The front opening of an electrical cabinet is 640 mm wide and 660 mm high, with lips of 1.9 mm steel sheet down both sides but nothing across the top and bottom for the door's sponge seal to press on. We need one shape that gives the seal a face flush with the lips at both ends: the seal is 8 mm wide and runs 7 to 15 mm above the bottom edge and 29 to 37 mm below the top edge. A loaded mounting plate, 630 mm wide and 562 mm high, must still pass through upright, the cabinet stands near coolant, and 400 pieces are needed a year.

Two limits settle the height of this strip. At the top it must reach beyond the seal's far edge at 37 mm. And two strips may take at most 660 - 562 = 98 mm of the opening, or 49 mm each. I choose 45 mm, which leaves 8 mm beyond the seal and an opening of 570 mm for the plate. The same piece then serves at the bottom too, where the seal lies nearer the edge.

The length is the full 640 mm between the lips. The thickness is 1.9 mm like theirs, so the seal runs over the joints without a step.

It is a plain rectangle laser-cut from DC01, with no folds or holes. It is welded into the cabinet and painted with it, which closes the joints against coolant. The seal presses only lightly, so a flat strip held at its ends and along one edge is stiff enough.

The part in build123d (millimetres):

```python
"""Cabinet sill."""

from build123d import *

THIN = 1.9
SWITCH_CABINET = (-890, 700, 280, 662)
CABINET_LIP = 30
SILL = 45


def plane_at(axis, level):
    return {"X": Plane.YZ.offset(level), "Y": Plane.XZ.offset(-level), "Z": Plane.XY.offset(level)}[axis] if isinstance(axis, str) else Plane(axis).offset(level)


def raise_face(face, axis, span, mode=Mode.ADD):
    low, high = sorted(span)
    plane = plane_at(axis, high if axis == "Y" else low)
    extrude(plane * face, amount=high - low, dir=plane.z_dir, mode=mode)


def pads(axis, centres, size, span, r=0, mode=Mode.ADD):
    """Rectangles of one size, with corner radius r."""
    with BuildSketch() as sketch:
        with Locations(*centres):
            RectangleRounded(*size, r) if r else Rectangle(*size)
    raise_face(sketch.sketch, axis, span, mode)


AXIS = [(0, 0)]

with BuildPart() as sill:
    pads("Z", AXIS, (SWITCH_CABINET[1] - 2 * CABINET_LIP, SILL), (0, THIN))

result = sill.part
```
